A field robot carries its 0.4 kg battery under a deck, and this part must hold the pack there over clods and kerbs, yet let it be changed from below. The pack is 42 wide, 135 long and 28 high, its edges rounded to 2.5 mm. From the middle of its underside, the deck's lower face is 31 mm up, with a 3 mm squeezed foam pad between. M3 threads in the deck lie at 33 mm to each side and 44 mm to front and rear. A plug socket, 16 wide, sits in the middle of the rear end, 18 to 26 mm up, and must stay free. The hull's sides leave 128 mm of width. Ten are needed a year.

The pack has to be held on five sides and pressed up against its pad, which a hat section does in one piece: floor, two walls, two flanges. I cut it from 2 mm 5052-H32 by laser and bend it.

The inside is 42.6 wide, 0.3 clear on each side. The flanges meet the deck 31 mm above the floor, so tightening the four screws squeezes the pad to its 3 mm. They spread to 78 over all, which puts the screws outside the walls, open to a key from below.

The hat is only 104 long. A tongue 28 wide runs on from the floor at each end and turns up as a stop, 135.6 between faces. The stops end 16 mm up, 2 mm below the socket, so the plug can stay in reach.

The model, in CadQuery:

```python
"""Battery cradle. A hat section under the deck with a stop at each end."""

import cadquery as cq

SHEET = 2  # thickness
BEND_R = 2
CLEAR = {2.5: 2.9, 3: 3.4, 4: 4.5, 5: 5.3, 8: 8.4}  # clearance holes by thread
BATTERY = (42, 135, 28)
PAD_SQUEEZED = 3
CRADLE_PLAY, CRADLE_FLANGE_X, CRADLE_L, CRADLE_TAB = 0.3, 39, 104, (28, 16)
CRADLE_SCREWS = [(x, y) for x in (-33, 33) for y in (-44, 44)]
Z = cq.Vector(0, 0, 1)


def outline(*corners):
    """A polygon of (x, y) or (x, y, corner radius)."""
    points = [c[:2] for c in corners]
    shape = cq.Sketch().polygon([*points, points[0]])
    for x, y, radius in (c for c in corners if len(c) == 3):
        shape = shape.vertices(cq.selectors.NearestToPointSelector((x, y, 0))).fillet(radius).reset()
    return shape


def folded(*points):
    """The section of a sheet with square bends, from the corners of its middle line."""
    ways = [(cq.Vector(*b) - cq.Vector(*a)).normalized() for a, b in zip(points, points[1:])]
    left = [Z.cross(way) * (SHEET / 2) for way in ways]
    shifts = [left[0], *(a + b for a, b in zip(left, left[1:])), left[-1]]
    turns = [0, *(round(a.cross(b).z) for a, b in zip(ways, ways[1:])), 0]
    flanks = [
        [
            (p[0] + side * s.x, p[1] + side * s.y, *([BEND_R + SHEET * (turn != side)] if turn else []))
            for p, s, turn in zip(points, shifts, turns)
        ]
        for side in (-1, 1)
    ]
    return outline(*flanks[0], *flanks[1][::-1])


x, y = (BATTERY[0] + SHEET) / 2 + CRADLE_PLAY, (BATTERY[1] + SHEET) / 2 + CRADLE_PLAY
top = BATTERY[2] + PAD_SQUEEZED - SHEET / 2

hat = (
    cq.Workplane("XZ")
    .placeSketch(folded((-CRADLE_FLANGE_X, top), (-x, top), (-x, -SHEET / 2), (x, -SHEET / 2), (x, top), (CRADLE_FLANGE_X, top)))
    .extrude(CRADLE_L / 2, both=True)
    .edges("|Z and (<X or >X)")
    .fillet(4)
)
stops = (
    cq.Workplane("YZ")
    .placeSketch(folded((-y, CRADLE_TAB[1]), (-y, -SHEET / 2), (y, -SHEET / 2), (y, CRADLE_TAB[1])))
    .extrude(CRADLE_TAB[0] / 2, both=True)
)
screws = (
    cq.Workplane("XY", origin=(0, 0, top))
    .pushPoints(CRADLE_SCREWS)
    .circle(CLEAR[3] / 2)
    .extrude(SHEET, both=True)
)

result = hat.union(stops).cut(screws)
```
